Walking legs of square tube have universal joints at knee and ankle. This arm lies along the end of a leg tube and carries one bearing cup of the joint, together with the lever that a servo's rod works. Distances are from the cup's axis along the leg; "outer" means away from the leg tube.

- Leg tube: 25.4 mm square, flat against the arm's inner face. It has M4 bolts at 74 and 85 mm, and 3 mm locating pins at 44.5 and 65.5 mm.
- Saddle under the cup: shoulder at 14 mm, spigot 22.7 mm square.
- Clamp band: 12.7 x 0.5 mm, crossing the arm at 36.5 mm, centred 3 mm inward of the arm's centre line.
- Lever: on the outer face, 25.4 mm wide, with M3 screws at 22 and 31 mm. At the knee it ends at 36 mm.
- Rod force: up to 320 N along the leg, with the servo stalled at the end of travel, 9.5 mm off the outer face.
- The bolts must be reachable with hand tools.
- Three a year.

The arm has to receive a square spigot and lie flat against a square tube, so it is cut from the same section: 25.4 mm 6063 tube with a 1.2 mm wall. It runs from the saddle's shoulder at 14 mm to a tip at 92 mm, 7 mm past the last bolt.

The tip is mitred at 45°, with the long side against the leg. The outer wall then ends at 66.6 mm, so both bolts are in the open and a driver or socket reaches them straight on. The bolts and pins pass only through the inner wall.

A slot 15.5 x 2 mm through both side walls takes the clamp band. The lever's screws go into rivet nuts in 5 mm countersunk holes, because a 1.2 mm wall holds only two full M3 threads. At 320 N each hole carries 160 / (5 × 1.2) = 27 MPa.

The bending of the wall counts for more. The force is 9.5 mm off the face, so a pushing rod tips the lever about its edge at 36 mm. If the screw at 22 mm alone holds it, that screw pulls its rivet nut outward with 320 × 9.5 / 14 = 217 N. The wall spans 23 mm between the side walls. Taken as a strip 16 mm wide, built in at both ends, it has 11 mm left beside the 5 mm hole and sees 6 × (217 × 23 / 8) / (11 × 1.2²) = 236 MPa. 6063-T6 yields at about 170 MPa, so as drawn the wall yields round the rivet nut and misses the 320 N.

The rivet nuts must give way to a steel plate inside the outer wall, 22 mm wide and 3 mm thick, from 19 to 40 mm, tapped M3 for both screws. The wall's two holes then become plain 3.4 mm ones. The plate carries the pull to the side walls, and itself sees 6 × (217 × 22 / 4) / (15 × 3²) = 53 MPa beside its threads. Along the leg each hole then carries 160 / (3 × 1.2) = 44 MPa.

CAD program (build123d, mm):

```python
"""Lever fork."""

from build123d import *

TUBE = 25.4
HALF = TUBE / 2
WALL = 1.2
CLEAR_M4 = 4.5
RIVET_HOLE = 5
RIVET_NUT_HEAD, RIVET_NUT_HT = 6, 0.5
PIN_D = 3
BAND_SLOT_X, BAND_SLOT_W, BAND_SLOT_H = -2.5, 15.5, 2
FORK_END = 14
FORK_TIP = 92
FORK_SLOT = 36.5
HIP_FORK_TIP = 96
FORK_BOLTS = (7, 18)  # from the tip
FORK_PIN, HIP_FORK_PIN, FORK_TIP_PIN = 44.5, 53, 26.5  # two pins line up the forks of a yoke, the second so far from the tip
LEVER_SCREWS_Z = (22, 31)
UP = (Align.CENTER, Align.CENTER, Align.MIN)
X = Vector(1, 0, 0)


def one_wall(centre, face, d):
    """A hole in the tube wall that looks along face; centre lies inside the tube, level with it."""
    return (Vector(centre) + face * HALF, -face, d, WALL + 2)


def fork_bolts(tip):
    return [tip - back for back in FORK_BOLTS]


def fork_pins(tip):
    return [HIP_FORK_PIN if tip == HIP_FORK_TIP else FORK_PIN, tip - FORK_TIP_PIN]


LEVER_HOLES = [one_wall((0, 0, z), X, RIVET_HOLE) for z in LEVER_SCREWS_Z]


def fork_holes(tip, others):
    return [*[one_wall((0, 0, z), -X, CLEAR_M4) for z in fork_bolts(tip)], *[one_wall((0, 0, z), -X, PIN_D) for z in fork_pins(tip)], *others]


def drill(holes):
    for mouth, way, d, depth in holes:
        with Locations(Plane(mouth, z_dir=way)):
            Cylinder(d / 2, depth, align=UP, mode=Mode.SUBTRACT)
            if d == RIVET_HOLE:  # countersunk, so that the rivet nut lies flush
                Cone(RIVET_NUT_HEAD / 2, d / 2, RIVET_NUT_HT, align=UP, mode=Mode.SUBTRACT)


def tube_section(plane):
    with BuildSketch(plane) as section:
        Rectangle(TUBE, TUBE)
        Rectangle(TUBE - 2 * WALL, TUBE - 2 * WALL, mode=Mode.SUBTRACT)
    return section.sketch


def band_slot(start):
    with BuildSketch(Plane.XZ) as slot:
        with Locations((BAND_SLOT_X, start + BAND_SLOT_H / 2)):
            SlotOverall(BAND_SLOT_W, BAND_SLOT_H)
    return slot.sketch


end = FORK_END
tip = FORK_TIP
slot = FORK_SLOT
others = LEVER_HOLES

with BuildPart() as piece:
    extrude(tube_section(Plane.XY.offset(end)), amount=tip - end)
    split(bisect_by=Plane((-HALF, 0, tip), z_dir=(1, 0, 1)), keep=Keep.BOTTOM)  # the 45 degree mitre
    extrude(band_slot(slot), amount=HALF, both=True, mode=Mode.SUBTRACT)
    drill(fork_holes(tip, others))

result = piece.part
```
